To set the foot axis of a robot arm to zero, a fitter lines up a pointer on the turning part with a mark on the fixed part. Design the mark.

Datum: the vertical axis, on top of a fixed steel flange of radius 224. The pointer hangs at y −233 to −235 with its tip at x 0, 17 mm above the flange. The flange has two M4 threads, 8 deep, at x ±15, y −212; the screws are M4 x 16 cap screws. On either side, flange screws with 18 mm heads sit at x ±41. The turntable passes 25 mm above the flange, its hub inside radius 200 comes down to 1 mm above it, and a stop pin sweeps round outside radius 240.

The mark has to be read from outside, under coolant film and dust. Volume: 400 a year.

A notch can be seen and felt through dirt, where a printed line would be lost. So the mark is a plate with a V-notch in its outer edge, laser cut from mild steel, drilled, deburred and blackened.

The pointer hangs outside the flange's rim, so the plate overhangs the rim by 12 mm, to y −236. The notch is 6 wide and about 4 deep and lies right under the pointer. The plate's corners reach radius 237, which clears the stop pin by nearly 3 mm. Its inner edge, at y −206, stays 6 mm clear of the turning hub.

It is 10 mm thick. This brings the notch to about 7 mm from the pointer's tip, and leaves 6 mm of each screw in the 8 mm threads. With the screw heads it stands 14 mm high, well under the turntable's 25.

At 50 mm wide it ends 7 mm short of the flange screws' heads on both sides.

The part in CadQuery (millimetres):

```python
"""Zero plate."""

import cadquery as cq

CLEAR = {3: 3.4, 4: 4.5, 5: 5.5, 6: 6.6, 8: 9, 10: 11, 12: 13.5, 16: 17.5, 20: 22}
TABLE_MARK_Y = -233
ZERO_PLATE, ZERO_PLATE_Y, ZERO_PLATE_PITCH = (50, 30, 10), -212, 30
POINTER_T = 2


def zero_plate():
    """It lies on the fixed flange, with a notch under the turntable's pointer."""
    (wide, deep, thick), edge = ZERO_PLATE, TABLE_MARK_Y - POINTER_T - 1
    outline = [(-wide / 2, edge), (-3, edge), (0, edge + 4), (3, edge), (wide / 2, edge), (wide / 2, edge + deep), (-wide / 2, edge + deep)]
    return (
        cq.Workplane("XY")
        .polyline(outline)
        .close()
        .extrude(thick)
        .edges("|Z")
        .fillet(0.6)
        .faces(">Z")
        .workplane(origin=(0, ZERO_PLATE_Y, thick))
        .rarray(ZERO_PLATE_PITCH, 1, 2, 1)
        .hole(CLEAR[4])
    )


result = zero_plate()
```
